Close the rear end of a chip conveyor's trough so that the scraper bars sweep it clean. Sizes are in mm, from the tail wheel's axis. The bars' edges turn round it at a radius of 69.5, at 66 mm/s, in either direction. On the straight run ahead of the wheel they lie 73.3 below the axis.

- The trough's floor, 3 thick, ends 33.7 ahead of the axis, its top face 75 below it.
- The side walls stand 418 apart.
- The tail wall's inner face is 133.3 behind the axis.
- A flat cover over the wheel needs a rest 79 above the axis, back to the tail wall.

The space between your part and the tail wall must stay dry. On the wheel's side, emulsion stands up to 126 above the axis and carries steel chips. A jammed chip can drag along the part with 3450 N, about the most that the belt pulls. We build 200 conveyors a year, with one of these in each.

The part has to carry the floor on round the wheel, hold liquid and give the cover a rest. One sheet does all three: S235, 3 thick like the floor, laser-cut, bent and welded in along its edges.

From the floor it curves up with an inside radius of 75, centred 2 ahead of the axis. That leaves 3.5 between bars and plate at the rear. Below the axis the bars already sink toward their straight run, and they pass 75 − 73.3 = 1.7 above the plate's front end. A square corner would lie √(73² + 75²) = 105 from the axis, so 35 beyond the bars' reach, and chips would pack there.

Above the curve the sheet stands upright, then turns back into a flange 60 deep, with its top 79 above the axis. The cover lies on it, and its rear edge is welded to the tail wall, which keeps the space behind dry.

A jam's drag hardly loads the section: 3450 / (418 × 3) = 2.8 MPa. Paint protects the mild steel, except where the chips scour it off the swept side. There the emulsion's own rust inhibitor has to do it, so the emulsion must be kept at its maker's concentration.

CAD program (build123d, mm):

```python
"""Tail plate. Carries the floor on round the tail wheel, 3.5 off the bars at the rear, which so sweep the trough to its end. The tail cover lies on its flange; the room behind it is dry, and open below.
The origin is the conveyor's: the tail wheel's axis runs along x through y = 4203.7, z = 218."""

import math
from build123d import *

SHEET = 3
HALF = 212  # half of the width outside
INSIDE = HALF - SHEET
BASE_Z = 140  # underside of the trough
TROUGH_H = 156
MID = TROUGH_H / 2  # midway between the two runs, above the underside
TROUGH_Y = 1040  # the open trough begins
TAIL_END = 4340
OVER_BARS_Z = 297  # underside of the cover, and top of the flange
TAIL_PLATE_Y, TAIL_SWEEP = 4170, 73  # the floor's seam with the tail plate; from the tail axle back to that plate
TAIL_Y, TAIL_Z = 4203.7, BASE_Z + MID
X, Y, Z = Vector(1, 0, 0), Vector(0, 1, 0), Vector(0, 0, 1)


def outline(plane, points):
    """A closed sketch through (u, v) or (u, v, corner radius)."""
    corners = []
    for k, point in enumerate(points):
        before, at, after = (Vector(*points[i % len(points)][:2]) for i in (k - 1, k, k + 1))
        if len(point) == 2:
            corners.append([at])
            continue
        a, b = (before - at).normalized(), (after - at).normalized()
        half = math.acos(a.dot(b)) / 2
        reach, depth = point[2] / math.tan(half), point[2] / math.sin(half) - point[2]
        corners.append([at + a * reach, at + (a + b).normalized() * depth, at + b * reach])
    with BuildSketch(plane) as sketch:
        with BuildLine():
            for corner, following in zip(corners, corners[1:] + corners[:1]):
                if len(corner) == 3:
                    ThreePointArc(*corner)
                Line(corner[-1], following[0])
        make_face()
    return sketch.sketch


def folded(points, thickness):
    """The section of a folded sheet. The points run along one face, with the metal on their left; a third number is a bend's inside radius, else one thickness."""
    spots = [Vector(*p[:2]) for p in points]
    lefts = [Z.cross((b - a).normalized()) for a, b in zip(spots, spots[1:])]
    face, back = [], []
    for point, at, a, b in zip(points, spots, lefts[:1] + lefts, lefts + lefts[-1:]):
        across = at + (a + b) * (thickness / (1 + a.dot(b)))
        inner, turn = point[2] if len(point) > 2 else thickness, a.cross(b).Z
        radii = ((), ()) if abs(turn) < 1e-9 else ((inner + thickness,), (inner,))[::1 if turn > 0 else -1]
        face.append((at.X, at.Y, *radii[0]))
        back.append((across.X, across.Y, *radii[1]))
    return face + back[::-1]


def across(axis, at):
    """The sketch plane square to an axis: (y, z) across X, (x, z) across Y, (x, y) across Z."""
    return Plane.YZ.offset(at) if axis == X else Plane.XZ.offset(-at) if axis == Y else Plane.XY.offset(at)


def prism(axis, start, end, points, mode=Mode.ADD):
    """Extrudes an outline along an axis."""
    extrude(outline(across(axis, start), points), end - start, dir=axis, mode=mode)


TROUGH_RUN = (TROUGH_Y, TAIL_END - SHEET)

with BuildPart() as plate:
    back, floor = TAIL_Y + TAIL_SWEEP, BASE_Z + SHEET
    prism(X, -INSIDE, INSIDE, folded([(TROUGH_RUN[1], OVER_BARS_Z), (back, OVER_BARS_Z), (back, floor, TAIL_Z - floor), (TAIL_PLATE_Y, floor)], SHEET))

result = plate.part
```
